A cable hose is screwed to the outside of a painted plastic cover, whose wall is only 5 mm thick. It needs something behind the wall to screw into.

The hose's elbow has a flange 120 mm square and 8 thick, with a 70 mm bore in the middle. Its M6 x 20 screws sit at (-48, -48), (-48, 48) and (48, 48) mm from the centre; the fourth corner has none. The wall is flat over the whole flange, and the cables pass through a 40 mm hole in it.

As the robot moves, the hose tugs: allow 100 N, sideways, 92 mm above the wall. Nobody can hold a nut inside once the cover is on. Six are needed a year.

The wall can't hold threads, and loose nuts can't be reached, so the three threads go into one plate that clamps the wall against the flange. It is as large as the flange, 120 mm square, with 12 mm corners, so the plastic is squeezed evenly and not at three points.

The tug makes 100 x 92 = 9,200 N mm. Over the 96 mm between screws that is about 96 N, so almost any metal would do. The thread decides the thickness: 6 mm gives M6 six turns. Flange, wall and plate add up to 19 mm, and the 20 mm screw uses all of it.

I cut it by laser from 6061-T6 sheet, which is light on a moving arm and doesn't rust. The middle is open to 70 mm, like the elbow, so the cables meet no metal edge at the wall's smaller hole.

The part in build123d (millimetres):

```python
"""Backing plate."""

import math
from collections import namedtuple
from build123d import *

TO_Z = Rot(0, 0, 0)
FROM_Y = Rot(90, 0, 0)
PIPE, GLAND = 9.728, 25  # the threads R 1/8 and M25 x 1.5
THREAD_PITCH = {3: 0.5, 4: 0.7, 5: 0.8, 6: 1, 8: 1.25, 10: 1.5, 12: 1.75, 16: 2, 20: 2.5, 24: 3, PIPE: 0.907, GLAND: 1.5}
CLEARANCE = {3: 3.4, 4: 4.5, 5: 5.5, 6: 6.6, 8: 9, 10: 11, 12: 13.5, 16: 17.5, 20: 22, 24: 25}
TAP_DRILL = {3: 2.5, 4: 3.3, 5: 4.2, 6: 5, 8: 6.8, 10: 8.5, 12: 10.2, 16: 14, 20: 17.5, 24: 21, PIPE: 8.8}
DRILL_POINT = 0.3
SUNK_HEAD, SUNK_UNDER, SINK_OVER = 2.24, 0.2, 2.5  # ISO 10642: the head in diameters, how far it lies under the face, and the cone's height over it
Bore = namedtuple("Bore", "at d depth kind")  # at: its mouth, z pointing out of the metal


def lower(places, by):
    return [p * Pos(0, 0, -by) for p in places]


def bores(places, d, depth, kind="through"):
    """kind: through, blind (with the drill's point), reamed (also blind), flat (a counterbore), countersunk, tapped, tapped through."""
    return [Bore(p, d, depth, kind) for p in places]


def sink_diameter(bore):
    return next(SUNK_HEAD * size + 2 * SUNK_UNDER for size, d in CLEARANCE.items() if d == bore.d)


def tapped_through(places, size, depth):
    return bores(places, size, depth, "tapped through")


def drilled_depth(bore):
    return bore.depth + 3 * THREAD_PITCH[bore.d] if bore.kind == "tapped" else bore.depth


def drill(holes):
    """Cuts the holes out of the part that is being built."""
    tools = []
    for hole in holes:
        r, depth, over = hole.d / 2, hole.depth, 1.5
        profile = [(r, over), (r, -depth), (0, -depth)]
        if hole.kind == "tapped":
            core, deep = TAP_DRILL[hole.d] / 2, drilled_depth(hole)
            profile[2:] = [(core, -depth), (core, -deep), (0, -deep - 2 * DRILL_POINT * core)]
        elif hole.kind in ("blind", "reamed"):
            profile[2] = (0, -depth - DRILL_POINT * hole.d)
        elif hole.kind != "flat":
            profile[1:] = [(r, -depth - over), (0, -depth - over)]
        if hole.kind == "countersunk":
            rim = sink_diameter(hole) / 2
            profile[:1], over = [(rim + SINK_OVER, SINK_OVER), (r, r - rim)], SINK_OVER
        tools.append(turned([(0, over), *profile]).moved(hole.at))
    add(tools, mode=Mode.SUBTRACT)


def corner_turns(corners):
    """For each corner: the ways in and out, the angle turned, and the unit bisector to the left."""
    points = [Vector(c[0], c[1]) for c in corners]
    ways = [(q - p).normalized() for p, q in zip(points, points[1:] + points[:1])]
    return [(a, b, math.atan2(a.cross(b).Z, a.dot(b)), Vector(-a.Y - b.Y, a.X + b.X).normalized()) for a, b in zip(ways[-1:] + ways, ways)]


def shrunk(corners, inset, keep_radii=False):
    """Corners (x, y) or (x, y, radius) with all sides moved in by inset."""
    turns, out = corner_turns(corners), []
    hand = math.copysign(1, sum(t[2] for t in turns))
    for (x, y, *radius), (_, _, turn, left) in zip(corners, turns):
        tip, r = Vector(x, y) + left * (hand * inset / math.cos(turn / 2)), sum(radius)
        out.append((tip.X, tip.Y, max(r - inset * math.copysign(1, turn * hand), 0) if r and not keep_radii else r))
    return out


def outline(corners, inset=0.0, keep_radii=False):
    """A face from corners (x, y) or (x, y, radius)."""
    corners, edges, ends = shrunk(corners, inset, keep_radii), [], []
    for (x, y, r), (come, go, turn, left) in zip(corners, corner_turns(corners)):
        tip, run = Vector(x, y), r * abs(math.tan(turn / 2))
        ends.append((tip - come * run, tip + left * math.copysign(r / math.cos(turn / 2) - r, turn), tip + go * run, run > 1e-6))
    for before, (start, middle, end, rounded) in zip(ends[-1:] + ends, ends):
        if (start - before[2]).length > 1e-6:
            edges.append(Edge.make_line(before[2], start))
        if rounded:
            edges.append(Edge.make_three_point_arc(start, middle, end))
    face = Face(Wire(edges))
    return face if face.normal_at().Z > 0 else -face


def rectangle(x0, x1, y0, y1, r=0):
    return [(x0, y0, r), (x1, y0, r), (x1, y1, r), (x0, y1, r)]


def disc(r, x=0, y=0, hole=0):
    circles = [Wire.make_circle(v, Plane((x, y, 0))) for v in (r, hole) if v]
    return Face(circles[0], circles[1:])


def turned(profile):
    """A solid of revolution about z, from corners (r, z) or (r, z, radius)."""
    return Solid.revolve(outline(profile).moved(FROM_Y), 360, Axis.Z)


def prism(area, z0, z1, at=TO_Z, mode=Mode.ADD):
    """Extrudes a face or a list of corners from z0 to z1 of a frame, in the part that is being built."""
    face = outline(area) if isinstance(area, list) else area
    extrude(face.moved(at * Pos(0, 0, z0)), amount=z1 - z0, dir=Plane(at).z_dir, mode=mode)


def block(x0, x1, y0, y1, z0, z1, r=0, at=TO_Z, mode=Mode.ADD):
    prism(rectangle(x0, x1, y0, y1, r), z0, z1, at, mode)


ELBOW_FLANGE = 120
ELBOW_BOLT = 48
ELBOW_BORE = 70
ELBOW_SCREWS = [Pos(x * ELBOW_BOLT, y * ELBOW_BOLT, 0) for x, y in ((-1, -1), (-1, 1), (1, 1))]  # the fourth corner lies under the bend
BACKING_T = 6
BACKING_HOLES = tapped_through(lower(ELBOW_SCREWS, -BACKING_T), 6, BACKING_T)

with BuildPart() as plate:
    block(*[s * ELBOW_FLANGE / 2 for s in (-1, 1, -1, 1)], 0, BACKING_T, 12)
    prism(disc(ELBOW_BORE / 2), 0, BACKING_T, mode=Mode.SUBTRACT)
    drill(BACKING_HOLES)

result = plate.part
```
